- Job: help to hold up the roof over a lidar slot in a robot's base, and hide one camera cable on its way up.
- Datum: centre of the base on the floor; y points back, z up.
- Two posts, at x = ±52, y = -228.
- The slot's floor plate lies at z = 151.7 to 154, its roof plate at 206 to 208.3. Both are aluminium and have a 22.2 mm hole at each post.
- The lidar, 54 mm across, stands at x = 0, y = -235 and looks forward and to the sides.
- The slot is open in front and at both sides, back to its rear wall at y = -166.6, which reaches to x = ±258.
- One post must pass a 3 mm cable from below the floor plate to above the roof plate.
- Load: under 1 kg of roof, front panel and camera, plus knocks.
- Dry rooms; visible from in front.
- 200 a year.

The post has to be a support and a cable way at once, so it is a tube: 22 mm outside, 18 mm inside, in 6063-T6. The outside leaves 0.1 mm all round in the plates' holes, so the post locates both plates while they are joined. The 18 mm bore passes the 3 mm cable with plenty of room.

Strength decides nothing here. The section has 126 mm², and 10 N on it is below 0.1 MPa.

The posts stand at y = -200, 28 mm behind their place in the brief, so that the lidar can see straight to the sides. At y = -228 each post would stand 52.5 mm from the lidar's centre and hide 19° of its view, from 4° ahead of straight sideways to 15° behind it. At y = -200 a post's shade begins 24° behind sideways, and the slot's rear wall already ends the view at 15°. The designer of the floor and roof plates is asked to put both 22.2 mm holes in each plate at y = -200 too. The front panel's face then lies 105 mm ahead of the posts. Even all 10 N there, held down by the roof's weld to the rear wall 35 mm behind the posts, puts only 20 N on each, which is below 0.2 MPa. The tube itself is the same in either place.

The length is 66.6 mm. That is the 56.6 mm over both plates plus 5 mm at each end, which gives a fillet weld a wall to lie against on the sides that nobody sees. The slot itself stays free of weld beads. The piece is sawn from stock tube, its rims are deburred inside and out so that they don't cut the cable, and it needs no other machining; black powder coat goes on after welding.

CAD program (CadQuery, mm):

```python
"""Slot post."""

import cadquery as cq

SLOT = (154, 206)
SHELF = 2.28
SLOT_POST = (52, -200, 22)  # x to both sides, y, outside; so far back, it leaves the lidar its view to the side


def ring(outside, inside, z0, z1):
    return cq.Workplane("XY", origin=(0, 0, z0)).circle(outside / 2).circle(inside / 2).extrude(z1 - z0)


def make_slot_post():
    """Drawn about its own axis, x = y = 0; z counts from the floor under the base. It stands 5 beyond both plates, for the weld."""
    return ring(SLOT_POST[2], SLOT_POST[2] - 4, SLOT[0] - SHELF - 5, SLOT[1] + SHELF + 5)


result = make_slot_post()
```
